This piece joins a robot's chassis, deck and outer skin. Datum: ground at the robot's middle, x aft, z up, mm.

- Chassis flanges: z 90.4; M3 threads at x -21.5, 43, 107.5 and studs at x -118.5, all y ±75.
- Deck: four M3 posts, 15 high, at x -110 and 90, y ±57.5. They carry 5 kg. Deck underside z 107.
- Skin: inner faces 137.5 from the middle, with corners of 57.5 radius in plan, straying up to 0.9. M3 screws at the nose, y ±50, z 69, and at the sides, x -25 and 12.5, z 67.5.
- Trim rim on top: M3 at (-126.5, ±30), (±50, ±126.5), (126.5, ±79); pegs of 3 diameter at (-126.5, ±55), (80, ±126.5).
- Tyres: 100 x 42, centred at x -74, y ±93.5, z 50; they slide 5 outward to come off.
- Battery, fuses and plugs, x -90 to 48, y ±50, are reached from above under a sealed lid.
- Rear panel: 141 wide, crosses z 91 at x 134 to 136. Its fittings, behind x 107, must stay dry.

200 a year.

Most neighbours meet at one level, so this is a flat plate with a few bent tabs, laser-cut from 1.5 mm 5052 and powder-coated.

The skin strays, so the plate's edge stays 1.5 mm inside it and only the tabs touch. The nose tab, 120 mm wide, has two clinched nuts that locate the front skin. The side tabs have slots of 7 x 6.4 mm, in which clip-on nuts float to meet the side screws. Ramps on the plate's edge lead the skin onto the tabs.

A 158 x 103 mm hatch opens over battery, fuses and plugs, with four clinched standoffs for its lid. The tyre windows are 65 mm long, since a tyre is 59 mm long at this level. They reach y 120, 5.5 mm outside the tyre, so a wheel can slide off.

At x 107 a lip, 126 mm wide, is bent up to z 105. With a 3 mm sponge strip under the deck it turns water aside from the panel.

CAD program (CadQuery, mm):

```python
"""Upper frame."""

import math
import cadquery as cq

LEFT, RIGHT = -1, 1
SIDES = (LEFT, RIGHT)
FRONT, REAR = -1, 1
THIN = 1.52
HEAVY = 3.04
M3_CLEAR = 3.4
M3_LOOSE = 3.6
CLINCH_HOLE = 4.2
BODY, HEIGHT = 281, 110
HALF = BODY / 2
CORNER = 80  # centres of the plan corners
SHELL_IN = HALF - HEAVY
RECESS_W = 142
END_SCREW_Y, END_SCREW_Z = 50, 69
SIDE_SCREW_X, SIDE_SCREW_Z = {FRONT: -25, REAR: 12.5}, 67.5
DECK_Z = HEIGHT - HEAVY
POST_X, POST_Y = (-110, 90), 57.5
POST_H = 15
POSTS = [(x, s * POST_Y) for x in POST_X for s in SIDES]
FRAME_TOP = DECK_Z - POST_H
FRAME_Z = FRAME_TOP - THIN
SHELL_PLAY, TAB_RAMP_L = 1.5, 15  # the rolled shell strays by up to 0.9, so it touches only the tabs, onto which its bevels and the plate's ramps lead it
FRAME_HALF = SHELL_IN - SHELL_PLAY
CLIP_T = 0.4
CLIP_EDGE = 10
CLIP_MOUTH_D = 4.8
CLIP_FLOAT, CLIP_FLOAT_Z = 0.7, 0.4
CLIP_LIP_D = CLIP_MOUTH_D + 2 * CLIP_T
CLIP_SLOT_L, CLIP_SLOT_W = CLIP_LIP_D + 2 * CLIP_FLOAT, CLIP_LIP_D + 2 * CLIP_FLOAT_Z
TAB_OUT = SHELL_IN - CLIP_T
SIDE_TAB_X, SIDE_TAB_Z = [SIDE_SCREW_X[e] + e * CLIP_EDGE for e in (FRONT, REAR)], 50
NOSE_TAB_W, NOSE_TAB_Z = 120, 48.5
RELIEF_W, RELIEF_L = 2, 6
HATCH_X, HATCH_W, HATCH_R = (-92, 66), 103, 15  # over the battery, the fuses and the upright plugs
TYRE_WINDOW_L, TYRE_WINDOW_Y = 65, (69.5, 120)  # the gap outside the tyre lets the wheel slide off its hexagon
PANEL_GAP_X, DAM_X, DAM_W = 120, 107, 126  # the dam is a lip that turns water on the frame aside from the panel's fittings
SPONGE_T = 3
SPONGE_SQUEEZE = 1
DAM_Z = DECK_Z - SPONGE_T + SPONGE_SQUEEZE
LID_LAP = 12
LID_SCREW_INSET = 6
HATCH_MID, HATCH_L = sum(HATCH_X) / 2, HATCH_X[1] - HATCH_X[0]
LID_L, LID_W = HATCH_L + 2 * LID_LAP, HATCH_W + 2 * LID_LAP
LID_SCREWS = [(HATCH_MID + e * (LID_L / 2 - LID_SCREW_INSET), s * (LID_W / 2 - LID_SCREW_INSET)) for e in (FRONT, REAR) for s in SIDES]
RIM_LINE, RIM_SIDE_X, RIM_END_Y = 126.5, 50, 79
RIM_NOSE_Y = 30
PEG_Y = 55
HALF_SCREWS = [(-RIM_LINE, RIM_NOSE_Y, 0), (-RIM_SIDE_X, RIM_LINE, -90), (RIM_SIDE_X, RIM_LINE, -90), (RIM_LINE, RIM_END_Y, 180)]  # x, y, and an angle that only the trim rim's own nut slots need
HALF_PEGS = [(-RIM_LINE, PEG_Y), (CORNER, RIM_LINE)]
RIM_SCREWS, RIM_PEGS = [[(p[0], s * p[1]) for s in SIDES for p in half] for half in (HALF_SCREWS, HALF_PEGS)]
FLANGE_SCREW_X, FLANGE_SCREW_Y = (-21.5, 43, 107.5), 75
FLANGE_STUD_X = -118.5  # two studs locate the upper frame and hold its nose down
AXLE_X = -74


def bent(sketch, t, root, corner, tip):
    """The section of sheet t thick that runs level from root to its outer corner, then upright to tip, bent to an inside radius of t."""
    x, z = corner
    i, u = math.copysign(t, root - x), math.copysign(t, tip - z)
    return (
        sketch.moveTo(root, z)
        .lineTo(x + 2 * i, z)
        .tangentArcPoint((x, z + 2 * u), relative=False)
        .lineTo(x, tip)
        .lineTo(x + i, tip)
        .lineTo(x + i, z + 2 * u)
        .tangentArcPoint((x + 2 * i, z + u), relative=False)
        .lineTo(root, z + u)
        .close()
    )


def block(x, y, length, width, radius):
    """A piece of the plate's thickness with rounded corners, centred on x, y."""
    return (
        cq.Workplane(origin=(x, y, FRAME_TOP))
        .rect(length, width)
        .extrude(-THIN)
        .edges("|Z")
        .fillet(radius)
    )


def on_plate(x, y, along):
    """A workplane on top of the plate, with its own x axis along the given way."""
    return cq.Workplane(cq.Plane(origin=(x, y, FRAME_TOP), xDir=along, normal=(0, 0, 1)))


FLANGE_SCREWS = [(x, s * FLANGE_SCREW_Y) for x in FLANGE_SCREW_X for s in SIDES]
FLANGE_STUDS = [(FLANGE_STUD_X, s * FLANGE_SCREW_Y) for s in SIDES]


def frame_plate():
    """The flat part of the upper frame, as far as the bends of its three tabs and its dam."""
    side_bend, nose_bend, dam_bend = TAB_OUT - 2 * THIN, SHELL_IN - 2 * THIN, DAM_X - 2 * THIN
    side_mid, side_l = sum(SIDE_TAB_X) / 2, SIDE_TAB_X[1] - SIDE_TAB_X[0]
    plate = block(0, 0, 2 * FRAME_HALF, 2 * FRAME_HALF, FRAME_HALF - CORNER)
    sides = [(on_plate(side_mid, s * side_bend, (s, 0, 0)), side_l, side_bend) for s in SIDES]
    tabs = sides + [(on_plate(-nose_bend, 0, (0, 1, 0)), NOSE_TAB_W, nose_bend)]
    for tab, length, bend in tabs:
        crest, foot = length / 2 + RELIEF_W, length / 2 + RELIEF_W + TAB_RAMP_L
        ramp = [(-foot, FRAME_HALF - bend), (foot, FRAME_HALF - bend), (crest, TAB_OUT - bend), (-crest, TAB_OUT - bend)]
        plate = plate.union(tab.polyline(ramp).close().extrude(-THIN))
    for tab, length, _ in tabs + [(on_plate(dam_bend, 0, (0, -1, 0)), DAM_W, dam_bend)]:
        reliefs = [(e * (length + RELIEF_W) / 2, RELIEF_L / 6) for e in (-1, 1)]
        plate = plate.cut(tab.center(0, RELIEF_L / 2).rect(length, RELIEF_L).extrude(-THIN))
        plate = plate.cut(tab.pushPoints(reliefs).slot2D(RELIEF_L + RELIEF_W, RELIEF_W, 90).extrude(-THIN))
    plate = plate.cut(block(HATCH_MID, 0, HATCH_L, HATCH_W, HATCH_R))
    for s in SIDES:
        plate = plate.cut(block(AXLE_X, s * sum(TYRE_WINDOW_Y) / 2, TYRE_WINDOW_L, TYRE_WINDOW_Y[1] - TYRE_WINDOW_Y[0], 2))
    plate = plate.cut(on_plate(DAM_X + 30, 0, (1, 0, 0)).rect(60, DAM_W + 2 * RELIEF_W).extrude(-THIN))
    plate = plate.cut(block(PANEL_GAP_X + 30, 0, 60, RECESS_W, 3))
    return (
        plate.pushPoints(LID_SCREWS)
        .hole(CLINCH_HOLE)
        .pushPoints(POSTS + RIM_PEGS + FLANGE_STUDS)
        .hole(M3_CLEAR)
        .pushPoints(FLANGE_SCREWS + RIM_SCREWS)
        .hole(M3_LOOSE)
    )


root = SHELL_IN - 2 * THIN - 1
side_tab = bent(
    cq.Workplane("YZ", origin=(SIDE_TAB_X[0], 0, 0)), THIN, root, (TAB_OUT, FRAME_TOP), SIDE_TAB_Z
).extrude(SIDE_TAB_X[1] - SIDE_TAB_X[0])
nose_tab = bent(
    cq.Workplane("XZ"), THIN, -root, (-SHELL_IN, FRAME_TOP), NOSE_TAB_Z
).extrude(NOSE_TAB_W / 2, both=True)
dam = bent(
    cq.Workplane("XZ"), THIN, DAM_X - 2 * THIN - 1, (DAM_X, FRAME_Z), DAM_Z
).extrude(DAM_W / 2, both=True)

nose_holes = (
    cq.Workplane("YZ", origin=(-HALF, 0, 0))
    .pushPoints([(s * END_SCREW_Y, END_SCREW_Z) for s in SIDES])
    .circle(CLINCH_HOLE / 2)
    .extrude(HEAVY + THIN)
)
clip_slots = (
    cq.Workplane("XZ")
    .pushPoints([(x, SIDE_SCREW_Z) for x in SIDE_SCREW_X.values()])
    .slot2D(CLIP_SLOT_L, CLIP_SLOT_W)
    .extrude(HALF, both=True)
)

result = (
    frame_plate()
    .union(side_tab)
    .union(side_tab.mirror("XZ"))
    .union(nose_tab)
    .union(dam)
    .cut(nose_holes)
    .cut(clip_slots)
)
```
